Gearbox oil must stay out of a motor whose 16 mm shaft land turns at up to 5000 rpm. The part holds the shaft seal and backs the bearing's spring. Measure from its seating face in the housing, plus outward.

Requirements:
- Housing recess 46.5 mm across; inside it a 35 mm bore, and an O-ring 35 x 1 in a groove out to 37.5 mm that this part closes.
- Three M2 threads on a 41 mm circle.
- Seal 16 x 24 x 3, open side outward, kept from moving inward.
- Bearing face at -2.3. A wave washer, 34.4 x 29, needs a 1.4 mm gap to push with 45 N, and must stay centred.
- Coupling hubs come up to +2.7 and must not touch.
- 20,000 a year.

The seal bore, the spigot and the washer's step must share one axis, so I turn the cap from 6061 bar and then drill it.

A disc 46.44 mm across and 1.8 thick covers the O-ring groove. Its 34.94 mm spigot enters the bearing bore and ends at -0.9, which leaves the washer its 1.4 mm. A step of 28.4 mm, 0.6 high, fits inside the washer and centres it.

The seal needs 3 mm of depth, more than the disc has. A 29 mm boss therefore rises to +2.2, still 0.5 short of a hub, and the 24 mm pocket runs down into the spigot. Behind it a lip with a 20 mm hole stops the seal and clears the shaft by 2 mm all round.

The screws are countersunk to 4.4 mm, so that their heads stay below the hub too.

The model, in build123d:

```python
"""Seal cap. The step on its rear centres the wave washer.

Z points outward, and the seating face lies at z = 0.3, so heights here are 0.3 more than those measured from that face."""

import math
from build123d import *

SINK = 0.4  # a countersink's rim unless another is given, as it is for the screws
PILOT_H = 3
LEAD_IN = 0.3
SLIP = 0.03
FRONT_BEARING = (17, 35, 10, 23, 10)
RECESS_D = 46.5
RECESS_Z = 0.3
CAP_D, CAP_T, CAP_BOSS_D, CAP_SPIGOT, CAP_LIP_D, CAP_LIP_T = RECESS_D - 2 * SLIP, 1.8, 29, 0.9, 20, 0.7
CAP_FRONT = PILOT_H - 0.5  # cap and seal stand back from the shaft's shoulder
CAP_PCD = 41
CAP_HOLE = 2.4
CAP_SINK = 4.4
SEAL_D, SEAL_W = 24, 3
WAVE_ID = 29


def level(z):
    return Plane.XY.offset(z)


def polar(r, angle):
    return r * math.cos(math.radians(angle)), r * math.sin(math.radians(angle))


def circle_of(d, count, first):
    return [polar(d / 2, first + k * 360 / count) for k in range(count)]


CAP_SCREWS = circle_of(CAP_PCD, 3, 90)


def turned(points):
    """A solid of revolution about Z through (radius, z) points."""
    with BuildPart() as part:
        with BuildSketch(Plane.XZ):
            with BuildLine():
                Polyline(*points, close=True)
            make_face()
        revolve(axis=Axis.Z)
    return part.part


def bores(places, d, top, bottom):
    with BuildPart() as part:
        with BuildSketch(level(top)):
            with Locations(*places):
                Circle(d / 2)
        extrude(amount=bottom - top)
    return part.part


def sinks(places, d, face, way, rim=SINK):
    """Countersinks of 90 degrees that go from a face that way along Z."""
    with BuildPart() as part:
        with Locations(*places):
            add(turned([(0, face), (d / 2 + rim, face), (d / 2, face + way * rim), (0, face + way * rim)]))
    return part.part


r, seal, seat, top, floor = FRONT_BEARING[1] / 2 - SLIP, SEAL_D / 2, RECESS_Z - CAP_SPIGOT, RECESS_Z + CAP_T, CAP_FRONT - SEAL_W
step, tip = WAVE_ID / 2 - LEAD_IN, floor - CAP_LIP_T
with BuildPart() as part:
    add(turned([(CAP_LIP_D / 2, tip), (step, tip), (step, seat), (r - LEAD_IN, seat), (r, seat + LEAD_IN), (r, RECESS_Z), (CAP_D / 2 - LEAD_IN, RECESS_Z), (CAP_D / 2, RECESS_Z + LEAD_IN),
                (CAP_D / 2, top - LEAD_IN), (CAP_D / 2 - LEAD_IN, top), (CAP_BOSS_D / 2, top), (CAP_BOSS_D / 2 - LEAD_IN, CAP_FRONT), (seal + LEAD_IN, CAP_FRONT), (seal, CAP_FRONT - 0.5),
                (seal, floor), (CAP_LIP_D / 2, floor)]))
    add(bores(CAP_SCREWS, CAP_HOLE, top, RECESS_Z), mode=Mode.SUBTRACT)
    add(sinks(CAP_SCREWS, CAP_HOLE, top, -1, (CAP_SINK - CAP_HOLE) / 2), mode=Mode.SUBTRACT)

result = part.part
```
